Each camera of a 3D scanner looks out through a short hood that also holds its ring of LEDs. There are two in a scanner, so 600 a year.

The flat face of the head's cap is zero, plus toward the scene, all on the camera's axis.

- Cap: 26 mm hole in a 2.5 mm wall. From the hole a notch 6 wide runs out to 19.2 from the axis, for the LED board's lead.
- Lens: 20 across, ends at +18. It may not be touched.
- Filter holder: bore 23, stem 27 outside, 6.5 long; its front is flush with the hood's at +24.
- LED board: a ring from 27.2 to 38.3, 1.6 thick, round that stem. Its lead goes back into the head, 16.2 from the axis, and needs a 6 mm way.
- Diffuser: a ring 39.6 across and 2 thick, flush at the front.

No stray light may reach the lens. The outside may be up to 50 across. The room is dry.

Lens, LEDs and diffuser all sit on one axis, so this is a turned part. I take 6061 bar and anodise it black against stray light. It also draws heat from the LED board, which is bonded flat on it.

The filter holder is 6.5 long and ends flush at +24, so its floor lies at +17.5. The LED board shares that floor, in a well of 38.5. At the front the well widens to 40 over the last 2 mm, which makes a ledge for the diffuser. Between board and diffuser there remain 2.9 mm for the LEDs.

The bore is 23, giving the lens 1.5 mm all round. A spigot of 25.8, 3 mm long, centres the hood in the cap with room for adhesive. A 6 mm hole at radius 16.2 takes the lead back and just misses the spigot.

Outside it is 46 across for 10 mm, then tapers to 42, which leaves a 1 mm rim round the diffuser.

The part in CadQuery (millimetres):

```python
"""Camera hood."""

import cadquery as cq

BOND = 0.1  # room for adhesive, on the radius
LEAD_IN = 0.5
HEAD_WALL = 2.5
HOOD_LENGTH = 24
HOOD_D = (46, 42)
HOOD_SEAT = 26
HOOD_BORE = 23
FILTER_T = 2
RING_LIGHT = (32, 40)
RING_BOARD = (27, 38.5)
RING_FLOOR = 17.5
RING_LEAD_R = 16.2
RING_LEAD_WAY = 6

seat, step, well = HOOD_SEAT - 2 * BOND, HOOD_LENGTH - FILTER_T, RING_BOARD[1]

result = (
    cq.Workplane("XZ")
    .polyline([
        (HOOD_BORE / 2, -3),
        (seat / 2 - LEAD_IN, -3),
        (seat / 2, -3 + LEAD_IN),
        (seat / 2, 0),
        (HOOD_D[0] / 2, 0),
        (HOOD_D[0] / 2, 10),
        (HOOD_D[1] / 2, HOOD_LENGTH),
        (RING_LIGHT[1] / 2, HOOD_LENGTH),
        (RING_LIGHT[1] / 2, step),
        (well / 2, step),
        (well / 2, RING_FLOOR),
        (HOOD_BORE / 2, RING_FLOOR),
    ])
    .close()
    .revolve(360, (0, 0), (0, 1))
)

ring_lead_hole = (
    cq.Workplane("XY", origin=(0, 0, -HEAD_WALL - 0.5))
    .center(RING_LEAD_R, 0)
    .circle(RING_LEAD_WAY / 2)
    .extrude(RING_FLOOR + HEAD_WALL + 0.5)
)

result = result.cut(ring_lead_hole)
```
